This pipe links a pool cleaner's swivel to its hose connector and turns with both. Zero is its foot.

An ABS bush is joined round its lowest 49 mm; the bush is 39.6 mm outside and needs about 2.7 mm of wall. At 52 mm the pipe passes a fixed eye of 36.5 mm without touching. A fixed inner pipe, 28 mm outside, runs up the middle to 191 mm; the gap round it must offer at least 100 mm² for suction.

The hose connector screws on from above, its rim landing at 162.5 mm. It has an inside thread for 45 mm, pitch 3 mm, three turns, 15.5 mm high, then a smooth bore of 42.7 mm that narrows by 1° a side. Its mouth has 36 ratchet notches, which need something to click into them. A bare hand must be able to hold the pipe while undoing it.

The hose can push 100 N sideways at 242 mm, briefly, and pull 100 N upward. Chlorinated water, sun; 60,000 a year.

Bending rules this part. At the top of the bush the side push has a lever of 193 mm, so the moment is 19.3 N m. The pipe is 35.2 mm outside there with a wall of 1.9 mm, which gives 12 MPa. The bush's edge will raise that locally, I estimate to about 30 MPa. ABS bears this for a moment, but not as a lasting load. To add no further notch, the outside is one taper from 34 mm at the foot to 37.2 mm under the head.

ABS also lets the bush be solvent-cemented on. The bore starts at 30.4 mm and leaves 110 mm² round the inner pipe.

The head widens to about 49 mm and has eight sunk panels for the fingers. Above it stand the thread and two pawls for the ratchet. A plain pilot reaches 28 mm into the connector and takes the side push off the thread.

It is injection moulded with a long core drawn out of the head; two jaws form thread and pawls.

The part in FreeCAD (millimetres):

```python
"""Outer pipe. One taper from its foot to the head, with no step where the bending is greatest."""

import math
import FreeCAD as App
import Part
from FreeCAD import Vector

DRAFT, CORE_DRAFT = 1, 0.6
WALL, LEAD_IN = 2.5, 0.5
SLIP_PLAY = 0.15
HEAD_THREAD_R = 22.5
THREAD_PITCH, THREAD_DEPTH, THREAD_CREST, THREAD_FLANK = 3, 1, 0.8, 30
THREAD_TURNS, THREAD_START, THREAD_L = 3, 5, 15.5
RATCHET_H = 2.5
RING_PAWL = (0.3, 1.2, 30)  # grip, land and slope of the flanks: low and gentle, so that a hand turns the connector's stiff ring
NOSE_S = 8
MOUTH_FLANGE_H = 6
DIAPHRAGM_S = NOSE_S - MOUTH_FLANGE_H
DIAPHRAGM_L = 150
INNER_GRIP = 16
STOP_PLAY = 0.5
INNER_S = DIAPHRAGM_S + DIAPHRAGM_L - INNER_GRIP
LOCATOR_S = INNER_S + INNER_GRIP + WALL + STOP_PLAY
WASHER_T = 1.5
WASHER_S = LOCATOR_S + 2 * WALL
SWIVEL_S = WASHER_S + WASHER_T
BUSH_FLOOR = 3
PIPE_BORE_R = 15.2  # leaves 110 mm2 round the inner pipe for the suction
PIPE_S, PIPE_R0, PIPE_R1 = SWIVEL_S + BUSH_FLOOR, 17, 18.6
HEAD_S0, HEAD_S1, HEAD_R0, HEAD_R1, HEAD_BEAD_R = 294, 327, 21, 24.2, 24.6
PANELS, PANEL_W, PANEL_FROM, PANEL_R = 8, 11, 5, 22.6  # finger panels, sunk into the head
PILOT_R, PILOT_L = 21.2, 28  # the head reaches so far into the connector, and takes the hose's side pull off the thread

ORIGIN, X, Y, Z = Vector(0, 0, 0), Vector(1, 0, 0), Vector(0, 1, 0), Vector(0, 0, 1)


def slope(length, angle=CORE_DRAFT):
    return length * math.tan(math.radians(angle))


def outline(corners, up=Y):
    """A face through corners (u, v) or (u, v, radius), with u along X and v along up."""
    points = [X * c[0] + up * c[1] for c in corners]
    arcs, ends = [], []
    for i, corner in enumerate(corners):
        point = points[i]
        radius = corner[2] if len(corner) > 2 else 0
        if not radius:
            arcs.append(None)
            ends.append((point, point))
            continue
        back = (points[i - 1] - point).normalize()
        ahead = (points[(i + 1) % len(points)] - point).normalize()
        half = back.getAngle(ahead) / 2
        reach = radius / math.tan(half)
        start, end = point + back * reach, point + ahead * reach
        middle = point + (back + ahead).normalize() * (radius / math.sin(half) - radius)
        arcs.append(Part.Arc(start, middle, end).toShape())
        ends.append((start, end))
    edges = []
    for i, arc in enumerate(arcs):
        if arc:
            edges.append(arc)
        edges.append(Part.LineSegment(ends[i][1], ends[(i + 1) % len(ends)][0]).toShape())
    return Part.Face(Part.Wire(edges))


def section(corners):
    """Half the section of a round piece: corners (radius, z)."""
    return outline(corners, Z)


def finger_panels(low, high):
    """The room of the flat panels round a grip; low and high: radius of the floor, z, width."""
    wires = []
    for floor, z, width in (low, high):
        far, side = floor + 2 * WALL, width / 2
        face = outline([(floor, -side, 0.9), (far, -side, 0.9), (far, side, 0.9), (floor, side, 0.9)])
        wires.append(face.translated(Z * z).OuterWire)
    panel = Part.makeLoft(wires, True, True)
    return [panel.rotated(ORIGIN, Z, 360 * (k + 0.5) / PANELS) for k in range(PANELS)]


def helical_ridge(radius, way, z):
    """A right-hand thread ridge that starts at z, in half turns. Its crest, at radius, faces out (way 1) or in (-1)."""
    flank = [(radius - way * below, THREAD_CREST / 2 + slope(below, THREAD_FLANK)) for below in (-0.3, THREAD_DEPTH + 0.4)]
    profile = section([(r, half) for r, half in flank] + [(r, -half) for r, half in reversed(flank)])
    helix = Part.Wire(Part.makeHelix(THREAD_PITCH, THREAD_PITCH / 2, radius))
    ridge = helix.makePipeShell([profile.OuterWire], True, True)
    return [ridge.rotated(ORIGIN, Z, 180 * k).translated(Z * (z + k * THREAD_PITCH / 2)) for k in range(2 * THREAD_TURNS)]


def nut_bore(radius, height):
    """The radius of a threaded bore, at a height above its mouth, toward which it widens."""
    return radius + SLIP_PLAY + slope(THREAD_START + THREAD_TURNS * THREAD_PITCH - height, DRAFT)


def thread_cone(radius, inward):
    """A cone inside a threaded bore: both threads' crests follow it, so that the draft costs them no depth."""
    return Part.makeCone(nut_bore(radius, 0) - inward, nut_bore(radius, THREAD_L) - inward, THREAD_L)


def ratchet_tooth(radius, tooth, play):
    """The plan of a pawl; with play, of the notch that it rests in."""
    grip, width, flank = tooth
    tip, land = nut_bore(radius, RATCHET_H / 2) + grip + play, (width + play) / 2
    root = radius - THREAD_DEPTH - 0.6
    foot = land + slope(tip - root, 90 - flank)
    return outline([(root, -foot), (tip, -land), (tip, land), (root, foot)])


def outside_thread(radius, tooth, z):
    """The thread above z, and under it the two pawls, each with a ramp that the nut rides onto."""
    ridges = helical_ridge(radius, 1, THREAD_START)
    turns = ridges[0].multiFuse(ridges[1:]).common(thread_cone(radius, SLIP_PLAY))
    pawl = ratchet_tooth(radius, tooth, 0).translated(Z * -0.2).extrude(Z * (RATCHET_H + 0.2))
    ramp = [(radius, RATCHET_H), (radius + 1.5, RATCHET_H), (radius + 1.5, RATCHET_H - 1.5)]
    pawl = pawl.cut(section(ramp).translated(Y * (-2 * WALL)).extrude(Y * (4 * WALL)))
    return [part.translated(Z * z) for part in (turns, pawl.rotated(ORIGIN, Z, 90), pawl.rotated(ORIGIN, Z, -90))]


def pipe_radius(station):
    return PIPE_R0 + (PIPE_R1 - PIPE_R0) * (station - PIPE_S) / (HEAD_S0 - PIPE_S)


head, bead, root = HEAD_S0 - PIPE_S, HEAD_S1 - PIPE_S, HEAD_THREAD_R - THREAD_DEPTH
thread, top, bore = bead + THREAD_L, bead + PILOT_L, PIPE_BORE_R + slope(head)
outside = [(PIPE_R0 - 0.3, 0), (pipe_radius(PIPE_S + 0.4), 0.4), (PIPE_R1, head, 0.8), (HEAD_R0, head, 0.8), (HEAD_R1, bead - WALL),
           (HEAD_BEAD_R, bead - WALL, 0.3), (HEAD_BEAD_R, bead), (root, bead), (root, thread), (PILOT_R, thread + 0.3),
           (PILOT_R - slope(top - thread, DRAFT), top - LEAD_IN), (PILOT_R - 0.6, top)]
inside = [(PILOT_R - 1.6, top), (PILOT_R - 1.6 - slope(PILOT_L + WALL), bead - WALL), (HEAD_R0 - WALL, head + WALL, 0.8), (bore, head + WALL, 0.8), (PIPE_BORE_R, 0)]
pipe = section(outside + inside).revolve(ORIGIN, Z, 360)
pipe = pipe.cut(finger_panels((HEAD_R0 + 0.5, head + PANEL_FROM, PANEL_W), (PANEL_R, bead - WALL - 0.5, PANEL_W - 1)))
pipe = pipe.multiFuse(outside_thread(HEAD_THREAD_R, RING_PAWL, bead))

result = pipe
Part.show(result)
```
